Design the contact that takes charging current into a battery vehicle. A spring probe on the dock presses on its front; behind it, a cable's ring lug for M4 carries the current on. It takes 18 A for ten minutes at a time, many times a day.

It sits in an acetal block. Datum: the floor of the block's front recess.
- The recess is 5 mm deep, and its wall is 6.5 mm from the contact's axis at the nearest point.
- An 8 mm reamed bore runs from the floor 24 mm back to the block's rear face.
- The next contact's edge is 13 mm from the axis.

The front must stay behind the recess's rim, so that nothing flat can bridge two contacts. The lug must be clamped on metal, not on plastic. Damp air, -20 to 50 °C. Each vehicle has two: 2,000 a year.

This is a round piece with a head, so it is turned from bar. Brass C360 cuts cleanly and conducts well enough: at its weakest section, round the thread, 18 A over 39 mm² is under 0.5 A/mm². Silver plating keeps the touching faces low in resistance.

The head is 11 mm across and 4 mm thick. It leaves 1 mm to the recess's wall, and its face lies 1 mm behind the rim. The probe presses the head's shoulder against the floor, so the contact can't be pushed through.

The shank is 8.1 mm in the 8 mm bore, a press fit, and a knurl stops it from turning when the lug's screw is tightened. It is 24.5 mm long, so its end stands 0.5 mm out of the block and the lug bears on brass. An M4 thread, 9 mm deep, takes the screw.

The part in CadQuery (millimetres):

```python
"""Power contact. Drawn from the middle of its tapped end, with the head down; the recess's floor lies at z = -24.5."""

import cadquery as cq

PITCH = {3: 0.5, 4: 0.7, 5: 0.8, 6: 1, 8: 1.25, 10: 1.5}
LEAD = 0.5  # lead-in chamfers
CHARGE_BLOCK = (68, 46, 21)
CHARGE_CUP = (44, 36, 5)
POWER_PIN = (11, 8, 4)


def pilot(thread, depth):
    """Diameter and full depth of the drill that goes ahead of a hole's tap."""
    return round(thread - PITCH[thread] + 0.01, 1), depth + 3 * PITCH[thread]


CHARGE_BOSS, PIN_HEAD = (39, 38, 8), 4
CHARGE_FLOOR = CHARGE_BLOCK[2] - CHARGE_CUP[2]


def contact_tap(thread):
    depth = 2 * thread + 1
    d, deep = pilot(thread, depth)
    return (
        cq.Workplane("XZ")
        .polyline([
            (0, 0.5), (thread / 2, 0.5), (thread / 2, -depth),
            (d / 2, -depth), (d / 2, -deep), (0, -deep - 0.3 * d),
        ])
        .close()
        .revolve(360, (0, 0), (0, 1))
    )


def contact(head, shank, thread):
    """From the tapped end to the head; the shank is 0.1 tight in the block."""
    length = CHARGE_FLOOR + CHARGE_BOSS[2] + 0.5  # its knurl is rolled on the lathe, and not drawn
    pin = cq.Workplane("XY").circle(shank / 2 + 0.05).extrude(-length).faces(">Z").edges().chamfer(0.4)
    pin_head = (
        cq.Workplane("XY", origin=(0, 0, -length))
        .circle(head / 2)
        .extrude(-PIN_HEAD)
        .faces("<Z")
        .edges()
        .chamfer(LEAD)
    )
    return pin.union(pin_head).cut(contact_tap(thread))


result = contact(*POWER_PIN)
```
